The part houses a small motor that spins a spray disc beneath a drone, and it delivers the liquid to that disc.

Heights are from the motor's mounting face, on the shaft axis:
- Motor: a sealed unit, 35 mm diameter, 66 mm tall, above the face. Two M3 threads in its base, 25 mm apart. The 7 mm shaft passes down at up to 14,000 rpm and about 290 W.
- Disc: its cover's top is at -23, with a 32 mm eye around an 11 mm hub. Liquid must fall between the two.
- Supply: an M8 elbow from the side at -10, with a seal 11 mm across; up to 8 L/min at about 1 bar.
- Cap: joint face at +92, then a 39 mm sealing spigot 5 mm long and an M38 x 1 thread 9 mm long.
- Water and chemicals stay out of the motor; its heat must get out.
- 4,000 a year.

Heat and sealing both favour metal: the motor stands directly on a thick aluminium floor and sheds its losses through the wall. The shape is round and needs a true thread and seal bore, so it is turned from 6061 bar to 43 mm diameter and anodised.

The bore is 36 mm, half a millimetre clear of the motor all round, inside a 3.5 mm wall. At the top it opens to the M38 x 1 thread and a smooth 39.1 mm land for the cap's seal, with a lead-in so the ring is not cut.

The floor is 18 mm thick because the liquid's way runs inside it. The M8 port enters from a 13 mm spot face and meets a 6 mm hole that drops at 10 mm radius, between the disc's hub and the edge of its eye. At 8 L/min the liquid moves at 4.7 m/s there. About 6 mm of solid metal remains between that hole and the motor. An 8 mm hole clears the shaft. It is open to splashes from the disc, so the motor relies on its own sealing there.

The model, in FreeCAD:

```python
"""Atomiser body, upright on the shaft axis; the motor's mounting face is at z = -252."""

import math
import FreeCAD as App
import Part
from FreeCAD import Vector

BODY_D, BODY_TOP, BODY_END, BODY_FLOOR = 43, -160, -270, 18
BODY_THREAD, BODY_BORE, SEAL_D, SEAL_L, THREAD_L = 38, 36, 39, 5, 9  # M38 x 1
FEED_Z = BODY_END + 8
FEED_R = 10
FEED_FACE, FEED_FACE_D = BODY_D / 2 - 1.2, 13  # spot face for the elbow's sealing ring
SPIN_PITCH = 25


def tan(degrees):
    return math.tan(math.radians(degrees))


def spun(profile):
    """A profile of (radius, z) revolved about the z axis."""
    points = [Vector(x, 0, z) for x, z in profile]
    face = Part.Face(Part.makePolygon(points + points[:1]))
    return face.revolve(Vector(0, 0, 0), Vector(0, 0, 1), 360)


UP = Vector(0, 0, 1)
TAP_DRILL = {8: 6.8}
PITCH = {8: 1.25}
CLEAR = {3: 3.4}


def drilled(at, along, d, depth, tap=0, thread=0):
    """A drilled hole: depth is to the full diameter, thread the tapped depth."""
    r, mouth = d / 2, (tap or d) / 2
    wall = [(mouth, -0.5)]
    if tap:
        wall += [(mouth, thread), (r, thread)]
    hole = spun([(0, -0.5), *wall, (r, depth), (0, depth + r / tan(59))])
    hole.Placement = App.Placement(at, App.Rotation(UP, along))
    return hole


def tapped(at, along, size, thread):
    return drilled(at, along, TAP_DRILL[size], thread + 2 * PITCH[size], size, thread)


SPIGOT_END = BODY_TOP - SEAL_L - THREAD_L
SHAFT_WAY = 8
MOTOR_SEAT, BODY_THREAD_END = BODY_END + BODY_FLOOR, SPIGOT_END - 2
SPIN_SCREWS = [(0, -SPIN_PITCH / 2), (0, SPIN_PITCH / 2)]
BODY_HOLES = [*(drilled(Vector(x, y, BODY_END), UP, CLEAR[3], BODY_FLOOR + 1) for x, y in SPIN_SCREWS),
              drilled(Vector(FEED_R, 0, BODY_END), UP, 6, FEED_Z - BODY_END + 2),
              tapped(Vector(FEED_FACE, 0, FEED_Z), Vector(-1, 0, 0), 8, 8)]  # the liquid's way

r, s, t = BODY_D / 2, SEAL_D / 2 + 0.05, BODY_THREAD / 2
body = spun([(SHAFT_WAY / 2, BODY_END), (r - 1, BODY_END), (r, BODY_END + 1), (r, BODY_TOP - 0.5),
             (r - 0.5, BODY_TOP), (s + 0.45, BODY_TOP), (s, BODY_TOP - 1), (s, BODY_TOP - SEAL_L - 0.5),
             (t, BODY_TOP - SEAL_L - 1), (t, BODY_THREAD_END), (BODY_BORE / 2, BODY_THREAD_END),
             (BODY_BORE / 2, MOTOR_SEAT), (SHAFT_WAY / 2, MOTOR_SEAT)])
body = body.cut(Part.makeCylinder(FEED_FACE_D / 2, r + 1 - FEED_FACE, Vector(FEED_FACE, 0, FEED_Z), Vector(1, 0, 0)))
for hole in BODY_HOLES:
    body = body.cut(hole)

result = body.removeSplitter()
Part.show(result)
```
